Wet grass and sand thrown about above a mower deck must be kept from a spindle's upper ball bearing by a guard that turns with the 19.99 mm shaft. It is clamped with 35 kN between the bearing's inner ring, flat from 21.6 to 28.6 mm in diameter, and the end of a pulley hub, flat from 20.8 to 26.1 mm. The fixed housing ends 0.05 mm behind the inner ring's face, as a boss 52.5 mm across for 6 mm with a 0.5 mm chamfer; the guard must clear it by at least 0.5 mm, and we use 200,000 a year.

The guard is a shallow cup, drawn from 1.2 mm S235 sheet and zinc plated. Its 57 mm skirt reaches 4.15 mm over the boss with 1.05 mm of radial gap, so water and grass are thrown off before they reach the bearing's seal.

A flat floor would run 0.05 mm from the housing. The middle is therefore raised by 1 mm and touches only the inner ring, which leaves 1.05 mm under the floor and 0.8 mm at the corner bend. Bends have an inside radius of 2.4 mm, two thicknesses, so that the sheet draws evenly.

The 20.2 mm bore slides over the shaft. The clamp bears on 169 mm², which gives 207 MPa against a yield of 235. That is a small margin, so the nut's torque and its thread's friction must both be controlled.

The part in FreeCAD (millimetres):

```python
"""Dust shield, upside down: on the mower its skirt points down. z = 0 is the face on the pulley hub; the bearing's inner ring touches at z = SHIELD_T."""

import math

import FreeCAD as App
import Part
from FreeCAD import Vector

SHIELD_D, SHIELD_H, SHIELD_T, SHIELD_BEND = 57, 6.4, 1.2, 2.4
SHIELD_BORE, SHIELD_HUB_D, SHIELD_FLOOR_D, SHIELD_RISE = 20.2, 27.5, 33.5, 1  # only the raised middle touches the bearing

# the sloping step keeps the sheet thickness, so its corners sit a little off the middle line
slope = math.atan2(SHIELD_RISE, (SHIELD_FLOOR_D - SHIELD_HUB_D) / 2)
shift = SHIELD_T / 2 * math.tan(slope / 2)

# Raised middle, floor and skirt, with sharp bends
profile = Part.makePolygon([
    Vector(0, 0, 0),
    Vector(SHIELD_HUB_D / 2 - shift, 0, 0),
    Vector(SHIELD_FLOOR_D / 2 - shift, 0, -SHIELD_RISE),
    Vector(SHIELD_D / 2, 0, -SHIELD_RISE),
    Vector(SHIELD_D / 2, 0, SHIELD_H - SHIELD_RISE),
    Vector(SHIELD_D / 2 - SHIELD_T, 0, SHIELD_H - SHIELD_RISE),
    Vector(SHIELD_D / 2 - SHIELD_T, 0, SHIELD_T - SHIELD_RISE),
    Vector(SHIELD_FLOOR_D / 2 + shift, 0, SHIELD_T - SHIELD_RISE),
    Vector(SHIELD_HUB_D / 2 + shift, 0, SHIELD_T),
    Vector(0, 0, SHIELD_T),
    Vector(0, 0, 0),
])
shield = Part.Face(profile).revolve(Vector(0, 0, 0), Vector(0, 0, 1), 360)

# inside of the bends
inside = [
    e for e in shield.Edges
    if isinstance(e.Curve, Part.Circle)
    and -SHIELD_RISE + 0.01 < e.CenterOfMass.z < SHIELD_T - 0.01
]
shield = shield.makeFillet(SHIELD_BEND, inside)

# outside of the bends
outside = [
    e for e in shield.Edges
    if isinstance(e.Curve, Part.Circle)
    and min(abs(e.CenterOfMass.z + SHIELD_RISE), abs(e.CenterOfMass.z - SHIELD_T)) < 0.01
]
shield = shield.makeFillet(SHIELD_BEND + SHIELD_T, outside)

bore = Part.makeCylinder(SHIELD_BORE / 2, 2 * SHIELD_H, Vector(0, 0, -SHIELD_H))

result = shield.cut(bore)
Part.show(result)
```
